- Job: front and both sides of a toy robot's box-shaped torso, without a seam in view. It is lowered over the finished clockwork, and the back is closed after that.
- Datum: centre of the torso floor's top face; x left, y back, z up. Outside faces at x = ±23 and y = −17; top at z = 71.
- Floor: 0.4 mm sheet with slots for 2.5 mm tabs at x = ±6, along the front wall.
- Back panel: inner face at y = 16.75, with gaps in both side edges for 2.5 mm tabs at z = 10, 35.5 and 61.
- Shoulder cap: rim 45 × 33 mm, standing on the top. It has tabs 2.5 mm wide pointing down, at y = ±8.5 on each side and x = ±8.5 in front.
- Shoulder rod: 1.8 mm, along x at y = 0, z = 65. A spring 3.6 mm across presses on each side wall round it with 6.2 N.
- Winding key: shank 5.3 mm across its corners, turning in the left side at y = −4, z = 21.5.
- 2,000 a year, black, indoors.

One blank of 0.25 mm tinplate, folded to a U, gives three faces without a seam and leaves the back open. The two upright corners have an outside radius of 1 mm.

The cap needs something to stand on, so the top edges turn in as ledges that reach 2.4 mm inside the walls. They stop short of the corners and stay about 1.3 mm apart there, so they can't collide when folded. They are turned in first, then the sides are folded back. The cap's tabs drop through six slots in these ledges.

Eight tabs belong to this piece: three on each rear edge for the back panel, and two below for the floor. They fold over by hand, as sheet this thin holds no thread.

The rod's holes are 1.9 mm. The keyhole is 6 mm and only in the left side; it clears the turning shank by about 0.35 mm all round.

The model, in FreeCAD:

```python
"""Torso front."""

import math

import FreeCAD as App
import Part
from FreeCAD import Vector

X, Y, Z = Vector(1, 0, 0), Vector(0, 1, 0), Vector(0, 0, 1)
SIDES = (1, -1)  # left, right
TIN = 0.25  # tinplate: steel DC01, tinned
BEND = 0.2
FOLD = TIN + BEND
TAB_W, TAB_L, SLOT_PLAY = 2.5, 1.6, 0.15
LIP_CORNER = 1
PLAY = 0.1
TORSO_W, TORSO_H, TORSO_Z = 46, 71, 55
TORSO_D = 34
TORSO_CORNER = 1
LEDGE, LEDGE_GAP = 2.2, 3  # turned-in top edge that the cap stands on
BACK_TABS_Z = (10, 35.5, 61)
FLOOR_T = 0.4  # it carries the motor
FLOOR_TAB_X = 6
KEYHOLE = 6
CAP_W = TORSO_W - 1
CAP_D = TORSO_D - 1
CAP_TAB = 8.5
SHOULDER_Z = 120
SHOULDER_ROD_D = 1.8
ARBOR_AT = (-4, 76.5)


def edge(at, out, toward):
    return App.Placement(Vector(*at), App.Rotation(out.cross(toward), out, toward, "ZXY"))


def flap(root, width, length, corner=0, t=TIN):
    """A flat run of sheet."""
    sheet = Part.makeBox(width, length, t, Vector(-width / 2, 0, -t))
    if corner:
        corners = [
            e for e in sheet.Edges
            if abs(e.CenterOfMass.y - length) < 1e-6 and abs(e.CenterOfMass.z + t / 2) < 1e-6
        ]
        sheet = sheet.makeFillet(corner, corners)
    return sheet.transformed(root.toMatrix())


def fold(root, width, length, corner=0, angle=90, t=TIN, r=BEND):
    """A bend and the flange behind it."""
    w = width / 2
    section = Part.Face(Part.makePolygon([
        Vector(-w, 0, -t), Vector(w, 0, -t), Vector(w, 0, 0), Vector(-w, 0, 0), Vector(-w, 0, -t),
    ]))
    hinge = Vector(0, 0, r)
    bend = section.revolve(hinge, X, angle).transformed(root.toMatrix())
    end = root * App.Placement(hinge, App.Rotation(X, angle)) * App.Placement(-hinge, App.Rotation())
    return [bend, flap(end, width, length, corner, t)]


def tab(root, shut, through=TIN, width=TAB_W, length=TAB_L, t=TIN):
    """A tab that reaches through the next sheet: folded over it, or still straight."""
    corner = min(0.4 * width, 0.7 * length)
    if not shut:
        return [flap(root, width, through - BEND + math.pi / 2 * (BEND + t / 2) + length, corner, t)]
    neck = []
    if through > BEND:
        neck = [flap(root, width, through - BEND, t=t)]
        root = root * App.Placement(Vector(0, through - BEND, 0), App.Rotation())
    return neck + fold(root, width, length, corner, t=t)


def slot(root, behind=PLAY, width=TAB_W, t=TIN, deep=FOLD + PLAY):
    """The slot for the tab at that edge; with room behind it, it runs right through a bend."""
    w = width + 2 * SLOT_PLAY
    cut = Part.makeBox(w, 2 * deep, BEND + t + behind, Vector(-w / 2, -deep, -t - behind))
    return cut.transformed(root.toMatrix())


def cross_holes(diameter, *places):
    """Holes from side to side, at places (y, z)."""
    return [Part.makeCylinder(diameter / 2, 2 * TORSO_W, Vector(-TORSO_W, y, z), X) for y, z in places]


BACK_TABS = [edge((s * (TORSO_W / 2 - TIN), TORSO_D / 2 - TIN, z), Y, X * -s) for s in SIDES for z in BACK_TABS_Z]
FLOOR_TABS = [edge((s * FLOOR_TAB_X, TIN - TORSO_D / 2, 0), -Z, Y) for s in SIDES]


def cap_tabs(z):
    sides = [edge((s * (CAP_W / 2 - TIN), y, z), -Z, X * -s) for s in SIDES for y in (-CAP_TAB, CAP_TAB)]
    return sides + [edge((s * CAP_TAB, TIN - CAP_D / 2, z), -Z, Y) for s in SIDES]


shut = True

wall_h, inner = TORSO_H - FOLD, TIN - TORSO_D / 2
part = flap(edge((0, inner, 0), Z, Y), TORSO_W - 2 * TORSO_CORNER, wall_h)
sheets = fold(edge((0, inner, wall_h), Z, Y), TORSO_W - 2 * LEDGE_GAP, LEDGE, LIP_CORNER)
for s in SIDES:
    corner = edge((s * (TORSO_W / 2 - TORSO_CORNER), inner, wall_h / 2), X * s, Y)
    sheets += fold(corner, wall_h, TORSO_D - TORSO_CORNER - TIN, r=TORSO_CORNER - TIN)
    sheets += fold(edge((s * (TORSO_W / 2 - TIN), 0, wall_h), Z, X * -s), TORSO_D - 2 * LEDGE_GAP, LEDGE, LIP_CORNER)
part = part.multiFuse(sheets).removeSplitter()

for root in cap_tabs(TORSO_H):
    part = part.cut(slot(root, behind=1))

tabs = []
for root in BACK_TABS:
    tabs += tab(root, shut)
for root in FLOOR_TABS:
    tabs += tab(root, shut, through=FLOOR_T)
part = part.multiFuse(tabs).removeSplitter()

for hole in cross_holes(SHOULDER_ROD_D + PLAY, (0, SHOULDER_Z - TORSO_Z)):
    part = part.cut(hole)
keyhole = Part.makeCylinder(KEYHOLE / 2, TORSO_W, Vector(0, ARBOR_AT[0], ARBOR_AT[1] - TORSO_Z), X)
part = part.cut(keyhole)

result = part.removeSplitter()
Part.show(result)
```
